We need a piece that closes the front of a press actuator, holds the ram's guide bush and stops the ram's carrier. Take the frame face as zero, heights going up into the tube.

The tube starts at 16: 130 outside, 100.2 bore, with two slots 14.2 wide out to radius 54 at 90° and 270° that must be shut. The bronze bush is 90.07 across and reaches up to 83. It needs M6 set screws at 32, from 22.5° and 202.5°, and grease at 79, from 202.5°. An 80 mm ram slides through. A rubber ring, 82 to 91.6 across and 8 thick, must end at 97, where the carrier lands with up to 66 kN downward.

On a 115 circle: six M10 frame screws from 0°; eight M6 into the tube at 45, 75, 105, 135° and opposite; two 6 mm frame dowels at 90° and 270°. Yearly need: 300.

I turn it from C45 hollow bar. A 16 mm flange, 130 across, continues the tube's outside and covers the slot ends. A spigot of 100.15 mm centres it in the tube up to height 90.

The bush presses into a 90 mm bore with 0.07 mm of interference. Above it, a lip 5 mm thick carries the stop. At 66 kN its shear is 66,000 / (π × 90 × 5) = 47 MPa; I estimate about 200 MPa with bending, still to be tested, so its root gets a 1 mm radius. A recess 1 mm deep and 92 across centres the rubber ring.

The M6 heads sit in counterbores 6.5 mm deep, just below the frame face. Set-screw and grease holes are drilled on both sides, so the gland fits either way round.

The part in build123d (millimetres):

```python
"""Front gland. Its flange is the mounting face and shuts the tube's slots; it fits either way round."""

from math import cos, dist, radians, sin, tan
from build123d import *

FIT = 0.05  # play of spigots and sliding fits, taken off the shaft
EDGE = 0.5  # lead-in chamfer
CLEAR = {3: 3.4, 5: 5.5, 6: 6.6, 8: 9, 10: 11}
DOWEL_D = 6
TUBE_D = 130
TUBE_Z = 16  # the lathe can't put a shoulder into so long a tube, so its first 16 are the front gland's flange, flush and painted alike
BORE = 100.2  # tube stock of 100, honed clean; one plain bore, as the tube is longer than the lathe
SLOT_ANGLES = (90, 270)
BOLT_CIRCLE = 115
FRAME_BOLTS, FRAME_DOWEL_DEPTH = 6, 10  # on the same circle: the frame's M10 pass the gland's flange into the tube; two holes 6 H7 for its dowels
GLAND_SCREW_START = 45
GLAND_SCREW_STEP = 30
PORT_ANGLE = 202.5
NIPPLE_Z = 81
LOCK_Z = 32
LOCK_ANGLES = (PORT_ANGLE, PORT_ANGLE - 180)  # the second, on the far side
GLAND_L, GLAND_BORE, LIP_Z, LIP_BORE, LIP_ROOT = 90, 90, 84, 81, 1  # the lip is the front stop: about 200 MPa at the drive's peak
GLAND_SINK_D, GLAND_SINK = 11, 6.5
GREASE_Z = NIPPLE_Z - 2
GREASE_HOLE = 3
BUFFER_D = 92
BUFFER_SEAT = 1


def corners(outside, inside):
    """The (radius, z) corners of a turned piece. Both lists rise in z and hold (diameter, z) or (diameter, z, chamfer)."""
    ring = [(c[0] / 2, *c[1:]) for c in [*outside, *inside[::-1]]]
    points = []
    for before, here, after in zip(ring[-1:] + ring, ring, ring[1:] + ring[:1]):
        if len(here) == 2:
            points.append(here)
            continue
        for other in (before, after):
            part = here[2] / dist(here[:2], other[:2])
            points.append((here[0] + (other[0] - here[0]) * part, here[1] + (other[1] - here[1]) * part))
    return points


def section(outside, inside=None):
    """Half the section of a turned piece, to be revolved about Z."""
    inside = inside or [(0, outside[0][1]), (0, outside[-1][1])]
    with BuildSketch(Plane.XZ) as half:
        Polygon(*corners(outside, inside), align=None)
    return half.sketch


def step(d, z0, z1, lower=0, upper=0):
    """A length of one diameter, with a chamfer at either end."""
    return [(d, z0, lower) if lower else (d, z0), (d, z1, upper) if upper else (d, z1)]


def point_of(d):
    """The length of a twist drill's point."""
    return d / 2 / tan(radians(59))


def drilled(d, depth):
    """What a twist drill takes out, down from z = 0."""
    with BuildPart() as hole:
        revolve(section([(0, -depth - point_of(d)), (d, -depth), (d, 0)], [(0, 0)]), Axis.Z)
    return hole.part


def polar(r, angle, z=0):
    return (r * cos(radians(angle)), r * sin(radians(angle)), z)


def radial(angle, r, z):
    """A place on a round skin: its Z points outward and its X along the axis."""
    return Plane(polar(r, angle, z), x_dir=(0, 0, 1), z_dir=polar(1, angle)).location


def circle_of(d, count, start=0):
    return [polar(d / 2, start + 360 * k / count)[:2] for k in range(count)]


GLAND = (
    [*step(TUBE_D, 0, TUBE_Z, lower=EDGE), *step(BORE - FIT, TUBE_Z, GLAND_L, upper=1)],
    [*step(GLAND_BORE, 0, LIP_Z, lower=EDGE), *step(LIP_BORE, LIP_Z, GLAND_L - BUFFER_SEAT, upper=EDGE), *step(BUFFER_D, GLAND_L - BUFFER_SEAT, GLAND_L)])
FRAME_PLACES = circle_of(BOLT_CIRCLE, FRAME_BOLTS)
FRAME_DOWEL_PLACES = [polar(BOLT_CIRCLE / 2, a)[:2] for a in SLOT_ANGLES]
GLAND_PLACES = [p for k in range(4) for p in circle_of(BOLT_CIRCLE, 2, GLAND_SCREW_START + k * GLAND_SCREW_STEP)]

with BuildPart() as gland:
    revolve(section(*GLAND), Axis.Z)
    fillet(gland.edges().filter_by(GeomType.CIRCLE).filter_by_position(Axis.Z, LIP_Z - 0.1, LIP_Z + 0.1).sort_by(SortBy.RADIUS)[-1], LIP_ROOT)
    with Locations(Location((0, 0, 0), (180, 0, 0))):
        with Locations(*FRAME_PLACES):
            Hole(CLEAR[10] / 2, TUBE_Z)
        with Locations(*GLAND_PLACES):
            CounterBoreHole(CLEAR[6] / 2, GLAND_SINK_D / 2, GLAND_SINK, TUBE_Z)
        with Locations(*FRAME_DOWEL_PLACES):
            add(drilled(DOWEL_D, FRAME_DOWEL_DEPTH), mode=Mode.SUBTRACT)
    for d, z in ((CLEAR[6], LOCK_Z), (GREASE_HOLE, GREASE_Z)):
        with Locations(*(radial(a, BORE / 2, z) for a in LOCK_ANGLES)):
            add(drilled(d, 6), mode=Mode.SUBTRACT)

result = gland.part
```
